Seal the cover over a hand hole in the floor of an outdoor charging pedestal. Damp air and insects come up from the cable duct below; the space above holds switchgear and must reach IP54.

All sizes are from the hole's centre. The hole is 160 × 110 mm with 20 mm corner radii, in a thick steel base. The cover is a steel plate of 220 × 170 mm with 10 mm corner radii. Four shouldered screws, 8 mm in diameter, stand at ±95 and ±70 mm and stop the cover exactly 2 mm above the base. Cables are drawn up through the hole before the cover goes on, so the seal must stay in place by itself and leave the hole clear. The cover comes off for service. 150 a year.

The screws fix the gap at 2 mm, so what I choose is the material and its free thickness. Closed-cell EPDM foam, 3 mm thick, is squeezed by a third. That closes small unevenness in paint and plate without bending the cover between its four screws, and the foam recovers when the cover comes off. Solid rubber squeezed that far would push much harder, and open-cell foam would soak up the damp.

The outline follows the cover and the window follows the hole, which leaves a border 30 mm wide all round. The four 9 mm holes sit in the middle of it, clear of the 8 mm shoulders, so that foam seals on both sides of each screw.

A self-adhesive back holds it on the base while the cables are drawn in. At 150 a year a cutting die isn't worth keeping, so it is laser cut from sheet.

The model, in OpenSCAD:

```openscad
// Floor gasket.

$fn = 96;

CLEAR = 9;  // clearance hole for the screws' 8 mm shoulders
PLINTH_DUCT = [160, 110, 20];  // width, height, corner radius
GLAND_PLATE = [220, 170, 10];
FLOOR_GASKET_T = 3;
FLOOR_SCREWS = [for (y = [-70, 70], x = [-95, 95]) [x, y]];

module oblong(size) {
    width = size[0];
    height = size[1];
    radius = size[2];
    offset(r = radius)
        square([width - 2 * radius, height - 2 * radius], center = true);
}

module discs(spots, d) {
    for (spot = spots)
        translate(spot)
            circle(d = d);
}

// The gasket stands in the XZ plane, with its thickness towards -y.
rotate([90, 0, 0])
    linear_extrude(height = FLOOR_GASKET_T)
        difference() {
            oblong(GLAND_PLATE);
            oblong(PLINTH_DUCT);
            discs(FLOOR_SCREWS, CLEAR);
        }
```
